To draw a 2 kg drive module out of its rack, a technician takes hold of a handle on its rear plate and pulls with about 30 N. The plate is 1.2 mm thick and has two 3.4 mm holes, 30 mm apart on a level line, for M3 screws from behind. The plate's upper edge lies 7 mm above that line, and the top of a network jack, whose plug must stay free, 9.9 mm below it. Nothing may stand out more than 35 mm from the plate. It is handled bare-handed, indoors; 30,000 are needed a year.

A bent rod needs no tool of its own beyond the bender's, and gives a finger a round grip. I take 8 mm aluminium 6063. Strength does not set the size: 30 N in the middle of a 30 mm span gives at most 225 N mm, and 225 / 50 mm³ is 4.5 MPa. The ends do, since an M3 thread in an 8 mm rod leaves a wall of 2.5 mm.

The bar's axis stands 27 mm out, so the handle ends at 31 mm and leaves 23 mm behind the bar. Between the legs there are 22 mm, room for one finger; holes 30 mm apart allow no more.

The bends have a 10 mm centreline radius. The rod is bent soft and aged afterwards. Each leg keeps 17 mm straight, which holds the 9 mm deep tapped hole. The ends are masked when the handle is painted, so that they seat on bare metal.

The model, in FreeCAD:

```python
"""Handle."""

import math

import FreeCAD as App
import Part
from FreeCAD import Vector

HANDLE_SPAN = 30
HANDLE_OUT = 27
HANDLE_R = 10
HANDLE_TAP = 9
HANDLE_D = 8

legs = [Vector(s * HANDLE_SPAN / 2, 0, 0) for s in (-1, 1)]

x_out = HANDLE_SPAN / 2
x_in = x_out - HANDLE_R
y_bend = -HANDLE_OUT + HANDLE_R
k = HANDLE_R * math.sqrt(0.5)

left = Vector(-x_out, y_bend, 0)
bottom_left = Vector(-x_in, -HANDLE_OUT, 0)
bottom_right = Vector(x_in, -HANDLE_OUT, 0)
right = Vector(x_out, y_bend, 0)

path = Part.Wire([
    Part.LineSegment(legs[0], left).toShape(),
    Part.Arc(left, Vector(-x_in - k, y_bend - k, 0), bottom_left).toShape(),
    Part.LineSegment(bottom_left, bottom_right).toShape(),
    Part.Arc(bottom_right, Vector(x_in + k, y_bend - k, 0), right).toShape(),
    Part.LineSegment(right, legs[1]).toShape(),
])

out = Vector(0, -1, 0)
profile = Part.Wire([Part.Circle(legs[0], out, HANDLE_D / 2).toShape()])
handle = path.makePipeShell([profile], True, False)
holes = [Part.makeCylinder(3 / 2, HANDLE_TAP, leg, out) for leg in legs]  # M3

result = handle.cut(holes)
Part.show(result)
```
